At the delivery end of the washer's hood, one upright of the portal also lets in the pipe for the last rinse. Design that upright.

Measure from its outer front corner at table level. It stands on the trough wall's top edge and rises 460 mm to the roof, where it meets a lintel whose face is 108 mm high, with a top 100 mm deep and a return 50 mm deep. The mouth's edge is 108 mm in from the outer side. The first side door begins 101.5 mm behind the front.

The 57 mm pipe enters through the outer side, 85 mm above the table and 50 mm behind the front, and is to be held there. Behind the front lies its header: it fills the space from 46 to 106 mm inward and begins 7 mm behind the front.

Rinse water splashes the inside, and the outside is in full view. One per machine, 40 a year.

The upright has to frame the mouth, meet the lintel and door, and leave room for a header inside. I make it as an open channel in 1.5 mm stainless 304, laser-cut, folded and brushed. Open at the back, it can be reached by brake and torch.

The face is 108 mm wide, the outer flange 100 mm deep, which leaves the door a gap of 1.5 mm, and the return at the mouth 50 mm deep, all to match the lintel. The top is mitred at 45° across the flat of the face only, and the foot is cut square for the table.

The upper outer corner has to keep rinse water in. Cut off where the mitre ends, the outer flange would stop 3 mm below the roof, and the lintel's top 3 mm short of the outer side. Between them would stay a slot 2.1 mm wide and 100 mm long, too wide for a neat weld in 1.5 mm sheet. So behind its fold the flange runs on by 1.5 mm, to 1.5 mm below the roof. I ask the lintel's designer to make its top 1.5 mm longer at this corner in the same way; then the inner edges meet, and a weld along them closes the corner. The folds themselves stop at 3 mm, as longer ones would run into each other. They leave a hole about 2 mm wide at the front, which is filled with the same weld.

The sheet's thickness matters at the return. Its inner face lies 106.5 mm in, which leaves 0.5 mm to the header; 2 mm sheet would leave nothing.

The pipe's hole is 57.2 mm, in the middle of the outer flange. That leaves 21 mm of sheet on each side, and a gap of 0.1 mm round the pipe that a weld closes easily.

The part in build123d (millimetres):

```python
"""Pipe jamb, drawn upside down: z = 0 is the roof, and z runs down to the table at 460. The outer side is x = 0, the front is y = 0, and y runs back from it."""

from build123d import *

T = 1.5  # skin sheet; every fold has an inside radius of one thickness
SLIP = 0.2  # on the diameter of a hole that a pipe is welded into
TABLE_Z = 1000
HOOD_Y0, PORTAL, DOOR_PITCH, DOORS = 750, 100, 1085, 4  # the far side has the same doors
HOOD_Y1 = HOOD_Y0 + 2 * PORTAL + DOORS * DOOR_PITCH
ROOF_Z = 1460
DOOR_H = ROOF_Z - TABLE_Z
PORTAL_FACE, REVEAL = 108, 50
PIPE_D = 57
UPPER_Z = 1085
ARCH_FEED_Y = HOOD_Y1 - PORTAL / 2


def across(y=0):
    """The plane at y, with x and z as its own axes; it looks toward -y, the jamb's front."""
    return Plane.XZ.offset(-y)


def along(x=0):
    """The plane at x, with y and z as its own axes."""
    return Plane.YZ.offset(x)


def level(z=0):
    return Plane.XY.offset(z)


def boss(plane, d, length, at=((0, 0),), bore=0, mode=Mode.ADD):
    with BuildSketch(plane) as s:
        with Locations(*at):
            Circle(d / 2)
            if bore:
                Circle(bore / 2, mode=Mode.SUBTRACT)
    extrude(s.sketch, amount=length, dir=plane.z_dir, mode=mode)


def drill(plane, d, depth, at=((0, 0),)):
    boss(plane, d, depth, at, mode=Mode.SUBTRACT)


def prism(plane, corners, length, mode=Mode.ADD):
    with BuildSketch(plane) as s:
        Polygon(*corners, align=None)
    extrude(s.sketch, amount=length, dir=plane.z_dir, mode=mode)


def folded(plane, line, length, t=T, radii=()):
    """Folded sheet: line follows one face, and the metal lies to its left."""
    face = [Vector(p) for p in line]
    ways = [(b - a).normalized() for a, b in zip(face, face[1:])]
    lefts = [Vector(-w.Y, w.X) for w in ways]
    back = [p + (a + b) * (t / (1 + a.dot(b))) for p, a, b in zip(face, lefts[:1] + lefts, lefts + lefts[-1:])]
    with BuildSketch(plane) as s:
        Polygon(*face, *back[::-1], align=None)
        for k, radius in enumerate(radii or [t] * (len(line) - 2), 1):
            outer, inner = (face[k], back[k]) if ways[k - 1].cross(ways[k]).Z > 0 else (back[k], face[k])
            fillet(s.vertices().sort_by_distance(inner)[0], radius)
            fillet(s.vertices().sort_by_distance(outer)[0], radius + t)
    extrude(s.sketch, amount=length, dir=plane.z_dir)


def portal_member(length, mitres):
    """Channel along z from 0: outer flange on x = 0, face on y = 0, reveal toward -x. The mitre crosses the flat of the face only; behind its fold, the outer flange runs on to one thickness from the corner."""
    b = 2 * T
    with BuildPart() as p:
        folded(level(), [(-PORTAL_FACE, REVEAL), (-PORTAL_FACE, 0), (0, 0), (0, PORTAL)], length)
        for end, way in [cut for cut, wanted in zip(((0, 1), (length, -1)), mitres) if wanted]:
            outline = [(0, 0), (0, b), (-b, b), (b - PORTAL_FACE, PORTAL_FACE - b), (b - PORTAL_FACE, PORTAL_FACE), (-PORTAL_FACE, PORTAL_FACE), (-PORTAL_FACE, 0)]
            prism(across(PORTAL), [(x, end + way * z) for x, z in outline], PORTAL, Mode.SUBTRACT)
            prism(across(PORTAL), [(x, end + way * z) for x, z in ((0, T), (0, b), (-T, b), (-T, T))], PORTAL - b)  # meets the other member's flange edge to edge
    return p.part


def make_left_jamb():
    return portal_member(DOOR_H, (True, False))


with BuildPart() as p:
    add(make_left_jamb())
    drill(along(-T), PIPE_D + SLIP, T, [(HOOD_Y1 - ARCH_FEED_Y, ROOF_Z - UPPER_Z)])

result = p.part
```
